At the end of each rotor arm, a power unit clamps round an aluminium tube and plugs into a connector inside it. Something in the tube must hold that connector, support the wall under the clamp and take a keying screw.

- Tube: 30 mm outside, 27 mm bore, open at the end.
- Screw: M4 x 6, from above, 15 mm in from the tube's end; its head bears on the tube.
- Connector: soft plastic body 15 mm round on the tube's axis. It is pushed in from the open end. It has an 18 mm flange in front and a 16 mm snap barb behind, with 14.2 mm between them. The flange's front face should lie 6 mm inside the tube.
- The connector's leads go in ahead of it, from the same end.
- Forces: plugging and unplugging by hand. The clamp carries the 120 N of thrust; the screw only stops it turning or creeping.
- Spray, vibration.
- 2,400 a year.

The part has to fill the tube under the clamp yet grip a body only 15 mm across. I make a ring with four lobes pointing inward.

Outside it is 26.8 mm, which leaves 0.2 mm in the bore for adhesive. The ring is 1.8 mm thick. The lobes leave 14.8 mm between them, so they press on the soft connector by 0.1 mm a side.

It is 14 mm long, so flange and barb hold it with 0.2 mm of play: the flange takes the push of the plug, the barb its pull. Centred on the screw, it starts 8 mm inside the tube, and the 2 mm flange then lies 6 mm in.

One lobe is tapped M4 right through. It gives 6 mm of metal where the bare ring would give 1.8, and the M4 x 6 screw ends before it reaches the connector.

6061-T6 matches the tube and holds a thread. The insert is turned from bar; milling then forms the lobes, with 2.5 mm fillets.

The part in CadQuery (millimetres):

```python
"""Tip insert. Bonded in, it backs the tube under the motor mount, takes the screw that keys the mount, and grips the motor's socket between its lobes.
Its origin is the middle of the ring, under the screw and 15 mm inside the tube's end; x points out of that end, and z up to the screw."""

import cadquery as cq

TUBE_BORE = 27
M4 = 4
LEAD_IN = 0.5
INSERT_L = 14
INSERT_WALL = 1.8
INSERT_LOBE_R = 3.5
INSERT_CORNER_R = 2.5
MOTOR_SOCKET_D = 15
MOTOR_SOCKET_GRIP = 0.1

INSERT_D = TUBE_BORE - 0.2
INSERT_LOBE_AT = MOTOR_SOCKET_D / 2 - MOTOR_SOCKET_GRIP + INSERT_LOBE_R

insert_hollow = (
    cq.Sketch()
    .circle(INSERT_D / 2 - INSERT_WALL)
    .parray(INSERT_LOBE_AT, 0, 360, 4)
    .circle(INSERT_LOBE_R, mode="s")
    .reset()
    .vertices()
    .fillet(INSERT_CORNER_R)
    .reset()
)

result = (
    cq.Workplane("YZ", origin=(-INSERT_L / 2, 0, 0))
    .circle(INSERT_D / 2)
    .extrude(INSERT_L)
    .faces("<X")
    .chamfer(LEAD_IN)
    .cut(cq.Workplane("YZ").placeSketch(insert_hollow).extrude(INSERT_L, both=True))
    .cut(cq.Workplane("XY", origin=(0, 0, INSERT_D / 2)).circle(M4 / 2).extrude(-8))
)
```
